On the steel deck of an indoor tow vehicle stands a navigation lidar under a sheet-metal box, and this part ties both to the deck. Coordinates are in mm from the box's centre on the deck, x toward the tail. The deck has M4 threads at (±95, ±52). Three upright M6 levelling screws pass at (-84, 0) and (28, ±45), their heads sunk in the deck. The box is 216 long and 146 wide inside; its M4 side screws enter at x = ±86, 11 above the deck. A cable coupler with a 32 mm flange rises from the deck at (-72, -34). A radio stands at (-28, 0) on M3 screws 30 to each side. Lidar, radio and box weigh about 3 kg together. It must be possible to take the box off without disturbing the lidar. We build 200 a year.

Box and lidar must not hang on each other, so both fasten to this part separately. It is a shallow channel of 4 mm steel, laser-cut and bent twice.

The floor lies on the deck and clamps the heads of the three levelling screws under it, which makes them firm posts once their nuts are tight. The two lips stand 24 mm high and take the box's side screws. The channel is 145.4 mm wide, so the box slips over it with 0.3 mm a side. At 210 mm long it stays clear of the box's ends.

The 4 mm thickness gives M4 more than five turns in the lips and M3 eight under the radio, so nobody has to hold a nut inside the box. The bends end 8 mm up, and the side threads begin 1 mm above them. Holes cut in the flat would need about 8 mm there, two thicknesses, or the bending pulls them out of round; so these four are left out of the laser's cut, and drilled and tapped once the lips are up. A 34 mm hole clears the coupler's flange. The part is zinc-plated.

The part in CadQuery (millimetres):

```python
"""Lidar base."""

import cadquery as cq

SIDES = (-1, 1)  # left, right


def corners_of(dx, dy, x=0, y=0):
    return [(x + i * dx / 2, y + j * dy / 2) for j in SIDES for i in SIDES]


PASS = {3: 3.4, 4: 4.5, 5: 5.5, 6: 6.6, 8: 9, 10: 11, 12: 13.5}
MAST, MAST_X, MAST_T = (220, 150, 132), 416, 2
MAST_SCREW_X, MAST_SCREW_Z = 86, 11
LIDAR_X = 388
BASE_T, BASE_LIP, BASE_Y, BASE_SCREWS = 4, 24, MAST[1] / 2 - MAST_T - 0.3, corners_of(190, 104)
LEVEL_RODS = [(-56, 0), (56, -45), (56, 45)]
MAST_WAY = (344, -34)  # one Ethernet lead feeds the box, by a socket in the deck
RADIO_AT = (LIDAR_X, 0)
RADIO_SCREWS = [(0, -30), (0, 30)]


def shifted(points, x, y=0):
    return [(x + u, y + v) for u, v in points]


length = MAST[0] - 10
channel = (
    cq.Workplane("XY", origin=(0, 0, BASE_T))
    .box(length, 2 * (BASE_Y - BASE_T), BASE_LIP - BASE_T, centered=(True, True, False))
    .edges("|X and <Z")
    .fillet(BASE_T)
)
base = (
    cq.Workplane("XY")
    .box(length, 2 * BASE_Y, BASE_LIP, centered=(True, True, False))
    .edges("|X and <Z")
    .fillet(2 * BASE_T)
    .cut(channel)
)

# mast screws, through both lips
base = (
    base.copyWorkplane(cq.Workplane("XZ", origin=(0, -BASE_Y, 0)))
    .pushPoints([(k * MAST_SCREW_X, MAST_SCREW_Z) for k in SIDES])
    .hole(4)
)

# holes in the floor
floor = cq.Workplane("XY", origin=(0, 0, BASE_T))
base = base.copyWorkplane(floor).pushPoints(BASE_SCREWS).hole(PASS[4])
base = base.copyWorkplane(floor).pushPoints(shifted(LEVEL_RODS, LIDAR_X - MAST_X)).hole(PASS[6])
base = base.copyWorkplane(floor).pushPoints(shifted(RADIO_SCREWS, RADIO_AT[0] - MAST_X, RADIO_AT[1])).hole(3)
base = base.copyWorkplane(floor).pushPoints(shifted([MAST_WAY], -MAST_X)).hole(34)

result = base
```
